A six-rotor drone's hub is two flat plates. This part holds one arm's tube between them. Datum: the hub's centre at the height of the tube's axis; x runs out along the arm, y across, z up.

- Plates: inner faces at z = ±22, each 3 mm thick, ending at x = 208 (lower) and 207 (upper). Both have 4.5 mm holes at x = 136 and 199, y = ±14.5. The lower plate also has 6 mm locating holes at x = 136 and 199, y = 0.
- Tube: 32 mm outside, thin-walled, from x = 122 outward. It must be held without play, and must not slide out or turn if the grip slackens. Leads run through it.
- A cover round the hub leaves an opening 38.5 mm wide round the tube at x = 209 to 214, open downward.
- The next fitting on the tube begins at x = 270.
- Load: 104 N upward on the arm at x = 750.
- Outdoors; 1,200 a year.

The plates are thin and bend easily, so they take the load's moment mostly as push and pull along them: 104 N x 583 mm / 47 mm = 1,290 N on each, shared by its four screws.

The block is two 9 mm flanges, 40 mm wide and 44 mm high, one at each row of screws, with four M4 threads in each. Between them only a round waist of 35 mm remains, 1.5 mm thick round the 32.06 mm bore. Two spigots enter the lower plate and aim the arm.

Outside the plates a 36.5 mm nose passes the cover with 1 mm all round. A 1.5 mm saw slit opens its underside, and an M4 screw through a lug below pinches the tube. Where the lug reaches below z = -22 it starts at x = 209.5, clear of the plate's edge. A level 4.5 mm hole through the inner flange takes a cross bolt, which stops the tube from sliding or turning.

6061 is strong enough and machines well. Bore and waist are turned, the rest is milled.

The model, in OpenSCAD:

```openscad
// Root block. Its origin is on the tube's axis, 167.5 mm out from the hub's centre.

$fn = 96;
eps = 0.01;

LEAD_IN = 0.4;
PILOT_PLAY = 0.05;
SCREW_D = 4;
CLEAR = 4.5;  // clearance holes
PITCH = 0.7;
HUB_GAP = 44;
PLATE_IN = HUB_GAP / 2;
ROOT_LENGTH = 72;
ROOT_WIDTH = 40;
ROOT_FLANGE = 9;
ROOT_WAIST_D = 35;
ROOT_SCREW_X = (ROOT_LENGTH - ROOT_FLANGE) / 2;
ROOT_SCREW_Y = 14.5;
ROOT_THREAD = 8.5;
// the pilots aim the arm and take its side load
ROOT_PILOT_D = 6;
PILOT_GRIP = 2.5;
// the clamp that stands out of the canopy
NOSE_D = 36.5;
NOSE_END = 70.5;
PINCH_W = 16;
PINCH_BOTTOM = -26;
PINCH_BLEND = 4.2;
PINCH_FROM = 42;
PINCH_SCREW = [61, -21.5];
PINCH_SEAT_D = 8;
SLIT_W = 1.5;
SLIT_SAW_D = 40;
SLIT_SAW_AT = [56, -33];
TUBE_SEAT_D = 32.06;  // for tube that is bought ground to h9; it slides in, and the pinch screw closes the nose on it

end = ROOT_LENGTH / 2;

// A blind thread up from z = 0, with the tap drill's hole running on beyond it.
module tapped(d, depth) {
    translate([0, 0, -eps]) {
        cylinder(d = d, h = depth + eps);
        cylinder(d = d - PITCH, h = depth + 3 * PITCH + eps);
    }
}

// A locating spigot that hangs below z = 0, with a lead-in at its end.
module pilot(hole_d, grip) {
    r = (hole_d - PILOT_PLAY) / 2;
    rotate_extrude()
        polygon([[0, eps], [0, -grip], [r - LEAD_IN, -grip], [r, LEAD_IN - grip], [r, eps]]);
}

// The clamp's section: a ring's outline with the pinch lug blended into it.
module nose_profile() {
    blend_x = PINCH_W / 2 + PINCH_BLEND;
    blend_y = -sqrt(pow(NOSE_D / 2 + PINCH_BLEND, 2) - pow(blend_x, 2));
    circle(d = NOSE_D);
    translate([-PINCH_W / 2, PINCH_BOTTOM])
        square([PINCH_W, -PINCH_BOTTOM]);
    difference() {
        polygon([[0, 0], [-blend_x, blend_y], [blend_x, blend_y]]);
        for (side = [-1, 1])
            translate([side * blend_x, blend_y])
                circle(r = PINCH_BLEND);
    }
}

module nose() {
    difference() {
        translate([end - eps, 0, 0])
            rotate([90, 0, 90])
                linear_extrude(NOSE_END - end + eps)
                    nose_profile();
        translate([PINCH_FROM - ROOT_LENGTH, -ROOT_WIDTH / 2, -PLATE_IN - HUB_GAP])
            cube([ROOT_LENGTH, ROOT_WIDTH, HUB_GAP]);
    }
}

module tube_seat() {
    r = TUBE_SEAT_D / 2;
    rotate([0, 90, 0])
        rotate_extrude()
            polygon([
                [0, -end - eps],
                [r, -end - eps],
                [r, NOSE_END - LEAD_IN],
                [r + LEAD_IN + eps, NOSE_END + eps],
                [0, NOSE_END + eps]
            ]);
}

module slit() {
    rotate([90, 0, 0])
        linear_extrude(SLIT_W, center = true)
            hull()
                for (x = [0, SLIT_SAW_D])
                    translate([SLIT_SAW_AT[0] + x, SLIT_SAW_AT[1]])
                        circle(d = SLIT_SAW_D);
}

module pinch_screw() {
    for (cut = [[PINCH_SEAT_D, PINCH_W / 2, 1], [CLEAR, 0, 1], [SCREW_D, 0, -1]])
        translate([PINCH_SCREW[0], cut[1], PINCH_SCREW[1]])
            rotate([-90 * cut[2], 0, 0])
                cylinder(d = cut[0], h = ROOT_WIDTH);
}

difference() {
    union() {
        for (x = [-ROOT_SCREW_X, ROOT_SCREW_X]) {
            translate([x, 0, 0])
                cube([ROOT_FLANGE, ROOT_WIDTH, HUB_GAP], center = true);
            translate([x, 0, -PLATE_IN])
                pilot(ROOT_PILOT_D, PILOT_GRIP);
        }
        rotate([0, 90, 0])
            cylinder(d = ROOT_WAIST_D, h = ROOT_LENGTH - 2 * ROOT_FLANGE + 2 * eps, center = true);
        nose();
    }
    tube_seat();
    slit();
    pinch_screw();
    for (x = [-ROOT_SCREW_X, ROOT_SCREW_X], y = [-ROOT_SCREW_Y, ROOT_SCREW_Y], side = [0, 1])
        mirror([0, 0, side])
            translate([x, y, -PLATE_IN])
                tapped(SCREW_D, ROOT_THREAD);
    translate([-ROOT_SCREW_X, 0, 0])
        rotate([90, 0, 0])
            cylinder(d = CLEAR, h = ROOT_WIDTH + 2 * eps, center = true);
}
```
